- Cap of a megasonic cleaning head: hangs from a tool's arm and keeps the electrics dry. 120 a year.
- Datum: centreline on the joint face; y toward the wide end, z up. Sizes in mm.
- Window below: wedge 18 wide at y 0, 30° between flanks, from y -4.5 to a 160 radius; 1.5 cord seal.
- Seven C-clips, 25 long, hold it: jaws z 3 to 11, 3.8 deep; webs 1.8; M3 at z 7. Centres 24, 75, 126 along each flank, and mid-end.
- Inside: ceramic 2.45 high; board's back at z 10.5, y 79.3 to 113.7, solder 1 proud.
- Two 2.5 cables at x ±2, gripped over y 59 to 69 by a plate 22 wide, M3 at (±6.5, 64).
- Ports: Rp 1/4 at (0, 41), Rp 1/8 at (0, 123).
- Arm: M6 at (0, 16.5), (±31, 138), through a plate with sockets 12.6 wide, 7 deep.
- 0.05 bar inside; 15 to 60 °C; dilute ammonia, peroxide.

The cap must seal, carry threads and resist ammonia, so I mill it from annealed PEEK plate, with tilted set-ups for the clip seats.

It is 13 mm thick. The cavity is 3.6 mm deep, which clears the ceramic. Only the board's recess goes to 10.5 mm, leaving a 2.5 mm roof, or 1.5 mm over the solder.

The rim is a flat hard stop with a groove 2 wide and 1.15 deep, so the cord is squeezed 23%. The groove runs inside the clip notches. Each clip jaw rests on a 3 mm flange, so the seal's force goes into the flange and not the screw.

M6 threads 12 mm deep, drilled 13.5, wouldn't fit in the 9.4 mm above the cavity. Three bosses 7.2 mm high make room. They also hold the plate 0.2 mm off the cap, and a groove round each takes an O-ring that grips the plate.

A pad 2.5 mm high lifts the conduit fitting, so the cables can turn beneath it. Half-round grooves seat the cables.

The model, in CadQuery:

```python
"""Housing. A one-piece cap, whose rim is the gasket's stop. It opens for tuning and service when the clips are off"""

from math import cos, radians, sin, tan
import cadquery as cq

TIP_Y, HALF, SIDE_ANGLE, TIP_R = -4.5, 9, 15, 5
RIM_R, RIM_CORNER_R = 160, 10
EDGE_R, LEAD_IN = 1, 0.3
PLAY = 0.1
HOUSING_H = 13
LIP, SEAL_TIP_R = 1, 7  # the rim's land outside the gasket, and its radius at the tip
WALL, CAVITY_H, CAVITY_CORNER_R = 4, 3.6, 3.2  # WALL lies inside the clips' notches
PLENUM_W, PLENUM_Y, PLENUM_H = 28, (43, 131), 5.2  # seat of the cable clamp; it leaves the purge gas about 60 mm2
THROAT_D, CABLE_WAY_W, CABLE_WAY_H = 15, 8, 9  # room under the conduit port, and the cables' way to the board
BAY_Y, BAY_H = (79, 114), 10.5  # recess for the board
RELIEF_AT, RELIEF, RELIEF_H = (4.5, 93), (20, 14), 1  # room for the cables' solder joints
MOUNTS = [(0, 16.5), (-31, 138), (31, 138)]
BOSS_D, BOSS_H, MOUNT_THREAD, MOUNT_DRILLED = 12, 7.2, 12, 13.5  # M6, for 7 to 11.5 of screw at 0.5 N m
GRIP_GROOVE_D = 10.2
GRIP_Z = 4.2
CONDUIT_AT, PURGE_AT = (0, 41), (0, 123)
PAD_D, PAD_H = 19, 2.5  # lifts the conduit fitting's stud, so that the cables can turn under it
M3_THREAD, M6_THREAD = (3, 0.5, 2.5), (6, 1, 5)  # diameter, pitch, tap drill
RP_8, RP_4 = (9.73, 0.907, 8.6), (13.16, 1.337, 11.5)  # ISO 7-1 ports Rp 1/8 and Rp 1/4, which seal on the thread
GLAND_W = 2
GLAND_H = 1.15
CLIP_MIDDLE, CLIP_PITCH = 75, 51  # along the flank
CLIP_L = 25
CLIP_T = 3.8
CLIP_R = 2.2
TOE_H, RESONATOR_LIP, FLANGE_H, JAW_H = 1.5, 2, 3, 8  # from the clip's lower edge upward
NOTCH = 2
CLIP_THREAD = 7
CLIP_DRILLED = 8
CLAMP_Y = (44, 69)
CLAMP_LAND = 10
CLAMP_SCREWS = [(-6.5, 64), (6.5, 64)]
CLAMP_THREAD = 5
CLAMP_DRILLED = 6
CABLE_D = 2.5
GROOVE_X, SQUEEZE = 2, 0.2  # each cable has its own groove in the cap, and is squeezed by 0.2 between cap and clamp
LAND_Y = (CLAMP_Y[1] - CLAMP_LAND, CLAMP_Y[1])
CLIP_SCREW_Y = FLANGE_H + JAW_H / 2


def flank_plane(way, along):
    """A plane on the flank, which faces outward and has its y axis upward."""
    s, c = sin(radians(SIDE_ANGLE)), cos(radians(SIDE_ANGLE))
    return cq.Plane(origin=(way * (HALF + along * s), along * c, 0), xDir=(s, way * c, 0), normal=(way * c, -s, 0))


CLIPS = [flank_plane(way, CLIP_MIDDLE + x) for way in (-1, 1) for x in (-CLIP_PITCH, 0, CLIP_PITCH)]
CLIPS.append(cq.Plane(origin=(0, RIM_R, 0), xDir=(-1, 0, 0), normal=(0, 1, 0)))


def taper(y0, y1, half, angle):
    """The corners of a symmetric trapezium, closed."""
    w0, w1 = (half + y * tan(radians(angle)) for y in (y0, y1))
    return [(-w0, y0), (w0, y0), (w1, y1), (-w1, y1), (-w0, y0)]


def sector(tip_y, half, angle, radius, tip_r, corner_r):
    return (
        cq.Sketch()
        .polygon(taper(tip_y, radius + 1, half, angle))
        .circle(radius, mode="i")
        .reset().vertices(">Y").fillet(corner_r)
        .reset().vertices("<Y").fillet(tip_r)
        .reset()
    )


def head_outline():
    return sector(TIP_Y, HALF, SIDE_ANGLE, RIM_R, TIP_R, RIM_CORNER_R)


def flank(inset):
    """Half the width at y = 0, so far inside the clips' notches."""
    return HALF - (NOTCH + inset) / cos(radians(SIDE_ANGLE))


def rim_outline(inset):
    return sector(TIP_Y + inset, flank(inset), SIDE_ANGLE, RIM_R - NOTCH - inset, SEAL_TIP_R - inset, RIM_CORNER_R - NOTCH - inset)


def bay_outline():
    return cq.Sketch().polygon(taper(*BAY_Y, flank(WALL), SIDE_ANGLE)).vertices().fillet(CAVITY_CORNER_R).reset()


def strip(width, y0, y1, r):
    """A rounded rectangle, symmetric about y."""
    return cq.Sketch().push([(0, (y0 + y1) / 2)]).rect(width, y1 - y0).reset().vertices().fillet(r).reset()


def plenum_outline():
    return strip(PLENUM_W, *PLENUM_Y, CAVITY_CORNER_R)


def cable_way_outlines():
    """Before and behind the land on which the clamp grips."""
    return [strip(CABLE_WAY_W, *ends, CLIP_R) for ends in ((CONDUIT_AT[1], LAND_Y[0]), (LAND_Y[1], BAY_Y[0] + CABLE_WAY_W))]


def relief_outline():
    return strip(RELIEF[0], -RELIEF[1] / 2, RELIEF[1] / 2, CAVITY_CORNER_R).moved(cq.Location(cq.Vector(*RELIEF_AT, 0)))


def clip_outline(grow=0):
    return strip(CLIP_L + 2 * grow, -RESONATOR_LIP - TOE_H, FLANGE_H + JAW_H + grow, CLIP_R)


def jaw_outline(grow=0):
    return strip(CLIP_L + 2 * grow, FLANGE_H, FLANGE_H + JAW_H + grow, CLIP_R)


def prism(outline, depth, plane="XY"):
    return cq.Workplane(plane).placeSketch(outline).extrude(depth)


def tapped(body, workplane, size, thread, drilled):
    """A blind thread at the workplane's origin."""
    body = body.copyWorkplane(workplane).hole(size[0], thread)
    return body.copyWorkplane(workplane).hole(size[2], drilled)


def cable_grooves(z):
    """A round seat for each cable, across the land."""
    return (
        cq.Workplane("XZ", origin=(0, sum(LAND_Y) / 2, z))
        .pushPoints([(-GROOVE_X, 0), (GROOVE_X, 0)])
        .circle(CABLE_D / 2)
        .extrude(CLAMP_LAND / 2 + CLIP_R, both=True)
    )


p = prism(head_outline(), HOUSING_H).faces(">Z").edges().fillet(EDGE_R)

bosses = cq.Workplane("XY", origin=(0, 0, HOUSING_H)).pushPoints(MOUNTS).circle(BOSS_D / 2).extrude(BOSS_H)
p = p.union(bosses).faces(">Z").edges().chamfer(LEAD_IN)
grip_grooves = (
    cq.Workplane("XY", origin=(0, 0, HOUSING_H + GRIP_Z - GLAND_W / 2))
    .pushPoints(MOUNTS)
    .circle(BOSS_D / 2)
    .circle(GRIP_GROOVE_D / 2)
    .extrude(GLAND_W)
)
p = p.cut(grip_grooves)
p = p.union(cq.Workplane("XY", origin=(*CONDUIT_AT, HOUSING_H)).circle(PAD_D / 2).extrude(PAD_H))

for outline, depth in ((rim_outline(WALL), CAVITY_H), (plenum_outline(), PLENUM_H), *((way, CABLE_WAY_H) for way in cable_way_outlines()),
                       (bay_outline(), BAY_H), (relief_outline(), BAY_H + RELIEF_H)):
    p = p.cut(prism(outline, depth))
p = p.cut(prism(rim_outline(LIP), GLAND_H).cut(prism(rim_outline(LIP + GLAND_W), GLAND_H)))
p = p.cut(cq.Workplane("XY", origin=(*CONDUIT_AT, 0)).circle(THROAT_D / 2).extrude(CABLE_WAY_H))
p = p.cut(cable_grooves(PLENUM_H - SQUEEZE / 2))

for at in CLIPS:
    p = p.cut(prism(clip_outline(PLAY), -NOTCH, at)).cut(prism(jaw_outline(PLAY), -CLIP_T, at))
for at in CLIPS:
    seat = cq.Workplane(at).workplane(offset=-CLIP_T).center(0, CLIP_SCREW_Y)
    p = tapped(p, seat, M3_THREAD, CLIP_THREAD, CLIP_DRILLED)
for x, y in CLAMP_SCREWS:
    seat = cq.Workplane(cq.Plane(origin=(x, y, PLENUM_H), xDir=(-1, 0, 0), normal=(0, 0, -1)))
    p = tapped(p, seat, M3_THREAD, CLAMP_THREAD, CLAMP_DRILLED)
for x, y in MOUNTS:
    seat = cq.Workplane("XY", origin=(x, y, HOUSING_H + BOSS_H))
    p = tapped(p, seat, M6_THREAD, MOUNT_THREAD, MOUNT_DRILLED)
for at, port in ((CONDUIT_AT, RP_4), (PURGE_AT, RP_8)):
    p = p.copyWorkplane(cq.Workplane("XY", origin=(*at, HOUSING_H + BOSS_H))).hole(port[0])

result = p
```
